Stator plate for a small brushless fan motor, five plates to a stack and 2.5 million plates a year. The stack may be up to 3 mm high.

It is glued over a plastic tube of 7.5 mm outside diameter, which is the datum for everything. Round it turns a four-pole ring magnet with a 22 mm bore, at up to 1,500 rpm. Two windings, switched in turn by one sensor, share all the poles; each pole needs about 2.9 mm² of winding section on either side, over plastic insulation 0.7 mm thick.

With a single sensor the motor can stick if the magnet comes to rest exactly in line with the poles. The plate has to prevent that without any added part.

At 1,500 rpm a four-pole magnet reverses the field at 50 Hz, so ordinary insulated electrical steel will do. M400-50A, 0.5 mm thick, loses about 4 W/kg; the stack weighs some 3 g, so that is roughly 12 mW. Thinner steel would gain nothing worth having.

The plate has four poles to match the magnet. It is 21 mm across, which leaves a 0.5 mm air gap, and its 7.6 mm bore leaves room for glue. The pole necks are 2.6 mm wide. Behind them the yoke is 1.5 mm wide, and as each neck's flux splits two ways, it finds 3 mm of steel there.

The sticking is cured in the pole shoes. Each falls away towards one end, where the air gap grows by 0.3 mm. The magnet comes to rest towards the closer side, off dead centre, so it always starts the same way.

Bore and poles are cut in one stroke of a compound die, which keeps the gap even all round.

CAD program (FreeCAD, mm):

```python
"""Lamination. Four poles. Each shoe falls away on one side, which parks the rotor off dead centre."""

import math
import FreeCAD as App
import Part
from FreeCAD import Vector

TUBE = 7.6
STATOR = 21
YOKE = 10.6
POLES = 4
POLE = 2.6
SHOE = 1.2
SLOT = 1.6
PARK = 0.3
PLATE = 0.5
height = PLATE

# One shoe: a ring segment between the diagonal slots
tip = SLOT / math.sqrt(2)
outline = Part.makePolygon([
    Vector(tip, 0, 0),
    Vector(tip + STATOR, -STATOR, 0),
    Vector(tip + STATOR, STATOR, 0),
    Vector(tip, 0, 0),
])
sector = Part.Face(outline).extrude(Vector(0, 0, height))
shoe = (
    Part.makeCylinder(STATOR / 2, height)
    .cut(Part.makeCylinder(STATOR / 2 - SHOE, height))
    .common(sector)
    .common(Part.makeCylinder(STATOR / 2, height, Vector(0, 1.5 * PARK, 0)))
)
pole = shoe.fuse(
    Part.makeBox(STATOR / 2 - SHOE / 2, POLE, height, Vector(0, -POLE / 2, 0))
).removeSplitter()

plate = Part.makeCylinder(YOKE / 2, height)
for i in range(POLES):
    plate = plate.fuse(pole.rotated(Vector(0, 0, 0), Vector(0, 0, 1), i * 360 / POLES))
plate = plate.removeSplitter()


def is_corner(edge):
    """Pole roots and shoe tips, but not the crest of a shoe."""
    c = edge.CenterOfMass
    return math.hypot(c.x, c.y) < STATOR / 2 - SHOE + 0.01 or abs(abs(c.x) - abs(c.y)) < SLOT


upright = [e for e in plate.Edges if e.BoundBox.ZLength > height / 2]
plate = plate.makeFillet(PLATE / 2, [e for e in upright if is_corner(e)])
plate = plate.cut(Part.makeCylinder(TUBE / 2, height))

result = plate
Part.show(result)
```
